Here is the ring that closes the jaws of a hand brace's chuck. The user screws the shell back; the shell pushes through a ring of balls on your part, which forces two jaws together while it stands still on them.

Datum is the shell's front face, x rearward. The shell's lip has a 28.4 mm bore from x = 0 to 3; behind it the shell's bore is 34.9 mm. A thrust washer with a 28.6 mm bore lies against the lip, from x = 3 to 4.5, and has a track 0.45 mm deep for the balls. Thirty-one 3.175 mm balls run on a 31.5 mm circle at x = 5.6 and press rearward and inward, at 20° to the axis. A retaining ring blocks the way from x = 10.4. The jaws' noses are parts of a cone of 30° a side, 3.5 mm in radius at the tip, and each moves out 6.2 mm. Square shanks 15.7 mm across corners must pass. Hard hand tightening gives about 4.2 kN. Grit gets in. 5,000 a year.

Balls on one side and sliding jaws on the other both call for a hard, ground surface, so I use 100Cr6, turned, hardened right through, ground on race and taper, and blackened.

The mouth is 17.5 mm, which passes the 15.7 mm corners. After 2.5 mm it opens at 30° a side to match the jaws, reaching 28.7 mm at the back. With the jaws wide open their tips lie about 4 mm inside the mouth, still on the taper.

Outside, a 28.2 mm barrel turns freely in the shell's lip and stands 2 mm proud of it, with a chamfer of the same size. Behind it a 34.6 mm rim, 3 mm thick, takes the thrust. The corner between them is the ball track, with a 1.7 mm radius, slightly over the ball's 1.59 mm, so that the balls also centre the cone. About 1.9 mm of steel remains between track and taper. The back stops 0.2 mm short of the retaining ring.

The model, in OpenSCAD:

```openscad
/*
Nose cone. x = 0 is its own front, 2 mm ahead of the shell's front face.

SHELL_X, CONE_X and TRACK_X count from a point on the brace's axis 93 mm behind the shell's front face.
*/

$fn = 96;

BALL_D = 3.175;
SHELL_X = -93;
LIP_T = 3;
WASHER_T = 1.5;
TRACK_R = 1.7;
TRACK_DEPTH = 0.45;
TRACK_ANGLE = 20;
CONE_D = 28.2;
CONE_PROUD = 2;
CONE_RIM_D = 34.6;
CONE_RIM_T = 3;
MOUTH_D = 17.5;
MOUTH_L = 2.5;
MOUTH_CHAMFER = 0.5;
CONE_ANGLE = 30;
TAPER = tan(CONE_ANGLE);
TRACK_OFFSET = (TRACK_R - BALL_D / 2) * cos(TRACK_ANGLE);  // between the middles of a ball and its track, along X
CONE_X = SHELL_X - CONE_PROUD;
TRACK_X = SHELL_X + LIP_T + WASHER_T - TRACK_DEPTH + TRACK_R - TRACK_OFFSET;
CONE_RACE = TRACK_X + TRACK_R - TRACK_OFFSET - CONE_X;
CONE_L = CONE_RACE + CONE_RIM_T;
THROAT_D = MOUTH_D + 2 * TAPER * (CONE_L - MOUTH_L);

// Half section, turned about X; points are [radius, x]
module cone() {
    rotate([0, 90, 0])
        rotate_extrude()
            polygon(concat(
                [
                    [MOUTH_D / 2 + MOUTH_CHAMFER, 0],
                    [CONE_D / 2 - CONE_PROUD, 0],
                    [CONE_D / 2, CONE_PROUD]
                ],
                // the ball race
                [for (i = [0:24]) let (a = 90 * i / 24)
                    [CONE_D / 2 + TRACK_R * (1 - cos(a)), CONE_RACE - TRACK_R * (1 - sin(a))]],
                [
                    [CONE_RIM_D / 2, CONE_RACE],
                    [CONE_RIM_D / 2, CONE_L],
                    [THROAT_D / 2, CONE_L],
                    [MOUTH_D / 2, MOUTH_L],
                    [MOUTH_D / 2, MOUTH_CHAMFER]
                ]
            ));
}

cone();
```
